Please design the piece that joins a welding positioner's faceplate to its drive. All positions are along the turning axis, from the housing's front end, positive into the housing.

The faceplate has a 126 mm register, and its floor is at -12 mm. It brings eighteen M6 screws on a 112 mm circle and two 10 mm dowels, at 42 mm radius and 42°, and 38 mm radius and 222°. A V-ring for 125 to 135 mm shafts runs from -8 to 0 mm, before a cover with a 131 mm hole. A frame from 1.9 to 9.8 mm has a 246 mm square opening.

Behind, at 17 mm, lies an insulating disc. Sixteen fasteners come through it, evenly spaced from 33.75°: the first and every fourth after it are 10 mm dowels, the first 100 mm out and the others 104 mm; the rest are M8 screws, 108 mm out. Twelve screw heads, 13 mm across, stand up to 12 mm on a 150 mm circle from 15° and mustn't touch. Peak torque is 1,960 N m, and 2,300 N m in a braked stop; tilt is at most 2,156 N m. Sixty a year.

A round neck for the faceplate and a wide flange for the drive make this a turned piece, in C45 for its threads and dowel holes. The holes are milled afterwards.

The neck is 125.9 mm, which centres the faceplate and suits the V-ring. It passes the cover with 2.5 mm all round. The flange is 232 mm across and 12 mm thick, and clears the frame's opening by 7 mm.

Eighteen M6 threads, 12 mm deep, take the faceplate: at 15 kN each they grip 18 x 15 kN x 0.15 x 0.056 m = 2,270 N m, over the peak but 30 N m short of a braked stop. The two hardened dowels take the rest. Even with no friction they would hold: 2,300 N m / (0.042 + 0.038) m = 28.8 kN on each, or 366 MPa of shear. They sit at unequal radii, so the plate fits one way only. Their holes are reamed 0.03 mm under size to hold them.

Twelve 20 mm holes leave 3.5 mm round the neighbouring screw heads, which are at another potential. They stop 2 mm outside the neck, so the neck stays whole.

The model, in CadQuery:

```python
"""Output hub."""

import math
import cadquery as cq

PITCH = {4: 0.7, 5: 0.8, 6: 1, 8: 1.25, 10: 1.5, 12: 1.75}
TAP_DRILL = {4: 3.3, 5: 4.2, 6: 5, 8: 6.8, 10: 8.5, 12: 10.2}
EDGE = 0.6  # chamfer of turned edges and lead-ins
PILOT_PLAY = 0.1
DOWEL_PRESS = 0.03  # the hole that keeps a dowel is reamed so much under


def ring_of(circle, count, start=0):
    """Places evenly spaced on a pitch circle."""
    return [polar(circle / 2, start + 360 * k / count) for k in range(count)]


def polar(radius, angle):
    return radius * math.cos(math.radians(angle)), radius * math.sin(math.radians(angle))


WALL_Z = 58
HEAD_GAP = 9
NECK_D, RECESS = 126, 3  # the faceplate's register: diameter and depth
HUB_NOSE = -HEAD_GAP - RECESS
PLATE_CIRCLE, PLATE_COUNT, PLATE_TAP = 112, 18, 12
PLATE_SCREWS = ring_of(PLATE_CIRCLE, PLATE_COUNT)
PIN_DOWEL_D = 10
CLOCK_AT = [polar(42, 42), polar(38, 222)]
CLOCK_IN_NECK = 14
REDUCER_Z = WALL_Z - 25
OUTPUT_CIRCLE = 150
OUTPUT_SCREWS = ring_of(OUTPUT_CIRCLE, 12, 15)
DRIVE_T = 13
DRIVE_Z = REDUCER_Z - DRIVE_T
INSULATION = 3
HUB_D, HUB_T, HUB_CIRCLE, HUB_START = 232, 12, 216, 33.75
DISC_FRONT = DRIVE_Z - INSULATION
HUB_FLANGE_Z = DISC_FRONT - HUB_T
HUB_SCREWS = [place for k, place in enumerate(ring_of(HUB_CIRCLE, 16, HUB_START)) if k % 4]
HUB_DOWELS = [polar(r, HUB_START + 90 * k) for k, r in enumerate((100, 104, 104, 104))]  # the hub goes on one way only
HEAD_ROOM = 20


def drill_depth(thread, depth):
    """A blind thread is drilled three pitches deeper."""
    return depth + 3 * PITCH[thread]


neck = (
    cq.Workplane("XY", origin=(0, 0, HUB_NOSE))
    .circle((NECK_D - PILOT_PLAY) / 2)
    .extrude(DISC_FRONT - HUB_NOSE)
    .faces("<Z")
    .chamfer(EDGE)
)
hub = (
    cq.Workplane("XY", origin=(0, 0, HUB_FLANGE_Z))
    .circle(HUB_D / 2)
    .extrude(HUB_T)
    .edges("%CIRCLE")
    .chamfer(EDGE)
    .union(neck)
)

# The holes that the faceplate needs in the end of the neck.
hub = (
    hub.copyWorkplane(cq.Workplane("XY", origin=(0, 0, HUB_NOSE)))
    .pushPoints(PLATE_SCREWS)
    .circle(6 / 2)
    .cutBlind(PLATE_TAP)
    .pushPoints(PLATE_SCREWS)
    .circle(TAP_DRILL[6] / 2)
    .cutBlind(drill_depth(6, PLATE_TAP))
    .pushPoints(CLOCK_AT)
    .circle((PIN_DOWEL_D - DOWEL_PRESS) / 2)
    .cutBlind(CLOCK_IN_NECK)
)

hub = hub.copyWorkplane(cq.Workplane("XY", origin=(0, 0, DISC_FRONT)))
for places, d in (HUB_SCREWS, 8), (HUB_DOWELS, PIN_DOWEL_D - DOWEL_PRESS), (OUTPUT_SCREWS, HEAD_ROOM):
    hub = hub.pushPoints(places).circle(d / 2).cutBlind(-HUB_T)

result = hub
```
